Design the turning part of an encoder, which carries its glass disc on the end of a motor shaft at up to 5000 rpm and can be taken off in the field. The shaft ends in a 1:10 taper, 9 mm across at the datum and 12 long, with an M4 thread in its end, 10 deep in a hole drilled to 12.1. Two bearings of 12 mm bore lie at 2 to 7 and 8.5 to 13.5 from the datum, with a spacer between. The disc has a 12.2 mm bore and rests at 16. A fixed circuit board from 18.4 to 20 has a 12.8 mm hole for access. The hub must be turned to the motor's magnets before it is tightened. 20,000 a year.

The disc has to run true to the bearings, and the bearings to the shaft. I turn the taper and the bearing seat in one holding, from 303 stainless, which cuts freely and doesn't rust.

The bore is 13 mm deep for a 12 mm stub, so the taper seats before the end does. One M4 screw draws it home. That screw passes clear through an M5 thread in the hub's end, and an M5 screw put there later presses the hub off. Its point is only about 4 mm across and would bruise the mouth of the shaft's M4 thread, so a steel pin, 3 mm by 14, must go into that hole first. The pin stands on the hole's bottom, nearly 2 mm proud of the shaft, and takes the push.

The bearing seat is 12.01 mm, a light press, and ends at a 14.5 mm collar. A 21 mm flange carries the disc at 16, and the 12 mm nose leaves 0.2 mm of play in which the disc is centred before its glue sets. The nose passes through the board and ends level with its back, where a slot 2.6 mm wide takes the tool that turns the hub.

The part in FreeCAD (millimetres):

```python
"""Encoder hub. The taper centres it. A pin key in its slot turns it to the magnets. The M4 screw passes clear through its M5 thread, which serves to press it off the taper."""

import FreeCAD as App
import Part
from FreeCAD import Vector

BEARING_PRESS = 0.01
STUB_D, STUB_L, STUB_TAPER, STUB_DRAW = 9, 12, 1 / 10, 1  # the encoder's taper, and the room left to draw its hub on
ENCODER_BEARING = (12, 21, 5)
ENCODER_BEARINGS_AT = (2, 8.5)
HUB_L, HUB_COLLAR_D, HUB_FLANGE_D, HUB_FLANGE_T, HUB_SLOT, JACK_THREAD = 20, 14.5, 21, 1.5, (2.6, 1.2), 5  # slot: width and depth
DISC_AT = 16
ENCODER_TOP = ENCODER_BEARINGS_AT[1] + ENCODER_BEARING[2]
HUB_SEAT_D = ENCODER_BEARING[0] + BEARING_PRESS
HUB_OUTSIDE = [(HUB_SEAT_D / 2 - 0.3, 0), (HUB_SEAT_D / 2, 0.5), (HUB_SEAT_D / 2, ENCODER_TOP), (HUB_COLLAR_D / 2, ENCODER_TOP),
               (HUB_COLLAR_D / 2, DISC_AT - HUB_FLANGE_T), (HUB_FLANGE_D / 2, DISC_AT - HUB_FLANGE_T), (HUB_FLANGE_D / 2, DISC_AT),
               (ENCODER_BEARING[0] / 2, DISC_AT), (ENCODER_BEARING[0] / 2, HUB_L - 0.3), (ENCODER_BEARING[0] / 2 - 0.3, HUB_L)]
HUB_BORE = [(STUB_D / 2 + 0.3, 0), *[((STUB_D - z * STUB_TAPER) / 2, z) for z in (0.3, STUB_L + STUB_DRAW)], (JACK_THREAD / 2, STUB_L + STUB_DRAW)]


def section(points):
    corners = [Vector(r, 0, z) for r, z in points]
    return Part.Face(Part.makePolygon(corners + corners[:1]))


hub = section([*HUB_OUTSIDE, (JACK_THREAD / 2, HUB_L), *reversed(HUB_BORE)]).revolve(Vector(0, 0, 0), Vector(0, 0, 1), 360)
slot = Part.makeBox(HUB_FLANGE_D, *HUB_SLOT, Vector(-HUB_FLANGE_D / 2, -HUB_SLOT[0] / 2, HUB_L - HUB_SLOT[1]))
hub = hub.cut(slot)

result = hub
Part.show(result)
```
